When a robot vacuum stops, or its dirt bin is carried to the waste, nothing may fall back out of the inlet. Design the valve for it.

The inlet opens upward inside the bin: 64 mm wide, 10 mm front to back, corners of 4 mm. A flat ledge surrounds it, 2 mm wide at the sides and rear. At the front the ledge runs 4.8 mm to the bin's wall. The bin's cover lies 8.3 mm above the ledge.

Air comes up at 5 l/s, about 8 m/s, and carries hair, grit and crumbs. It must open the valve by itself, and the valve must close without power. The bin gets rinsed now and then. One per robot, 60,000 a year.

A hinge with a pin would collect hair, so the valve is one piece of sheet that bends. Natural rubber, 0.5 mm thick, is soft enough for the air to lift and stands rinsing. A flat shape like this is cut on a simple steel-rule die.

The sheet measures 67 × 15.9 mm. It laps the opening by 1.5 mm at the sides and rear, which seals on the 2 mm ledge without overhanging it. At the front a strip 4.4 mm wide is glued down, and the rubber bends along the opening's edge.

The moving part weighs about 0.4 g, or 4 mN. The stream's pressure of 38 Pa on 630 mm² gives 24 mN, and more while the gap is still small. How far it opens against its own stiffness is to be tested; at 38° the free edge stands about 7 mm up, under the cover. When the air stops, weight and the rubber's own spring close it.

CAD program (FreeCAD, mm):

```python
"""Inlet flap. Glued along its front edge: the air lifts it, and it falls shut when the fan stops."""

import FreeCAD as App
import Part
from FreeCAD import Vector

PORT_W = 64
PORT_Y0 = 22
BIN_FRONT = 38.8
BIN_WALL = 2
FLAP_T = 0.5

x0, x1 = -PORT_W / 2 - 1.5, PORT_W / 2 + 1.5
y0, y1 = PORT_Y0 - 1.5, BIN_FRONT - BIN_WALL - 0.4

flap = Part.makeBox(x1 - x0, y1 - y0, FLAP_T, Vector(x0, y0, 0))
corners = [edge for edge in flap.Edges if edge.BoundBox.ZLength > FLAP_T / 2]
flap = flap.makeFillet(1, corners)

result = flap
Part.show(result)
```
